- Presses a flat strip heater against the side wall of an oven chamber, evenly, so that no part of it lifts and overheats.
- Datum: the heater's centre and its outer face.
- Heater: 64 wide, 280 long, 5 thick, with 6 mm holes on its centre line at 65 above and below.
- M4 studs from the wall pass through those holes and stand 8.7 out of the heater.
- Two live terminals on ceramic bushes, 12 across, sit 128 below the centre, 10 either side of the centre line. Keep at least 5 clear of the bushes.
- Insulation begins 24.8 from the heater's face.
- Up to 280 °C, with daily heating and cooling; no finish that burns off.
- 2,400 a year.

Two studs must press a strip 280 long, so the brace needs stiffness between and beyond them. A flat strip would bow. I bend 1.52 mm stainless 304 into a channel as wide as the heater, with 12 mm flanges pointing away from it. That is about 60 times as stiff as a flat strip of the same width, and takes only half of the 24.8 mm to the insulation.

It is 230 long and ends 115 from the centre, 7 short of the terminal bushes. It reaches 50 beyond each stud.

The holes are 5.5 for M4 studs. The 0.75 all round takes up errors in stud welding and lets the brace move as it heats. Sheet, washer and nut use 5.5 of the 8.7 mm of stud.

The steel is left bare: 304 needs no coating at 280 °C. Laser cutting and two bends make it without special tools.

The model, in CadQuery:

```python
"""Heater brace."""

import cadquery as cq

BASE_T = 1.52
M5_CLEAR = 5.5
HEATER_W = 64
HEATER_STUDS = (-65, 65)
BRACE_L, BRACE_H = 230, 12

channel = (
    cq.Workplane("XY", origin=(0, 0, BASE_T))
    .box(HEATER_W - 2 * BASE_T, BRACE_L, BRACE_H, centered=(True, True, False))
    .edges("|Y and <Z")
    .fillet(BASE_T)
)

brace = (
    cq.Workplane("XY")
    .box(HEATER_W, BRACE_L, BRACE_H, centered=(True, True, False))
    .edges("|Y and <Z")
    .fillet(2 * BASE_T)
    .cut(channel)
    .copyWorkplane(cq.Workplane("XY", origin=(0, 0, BRACE_H)))
    .pushPoints([(0, y) for y in HEATER_STUDS])
    .hole(M5_CLEAR)
)

result = brace
```
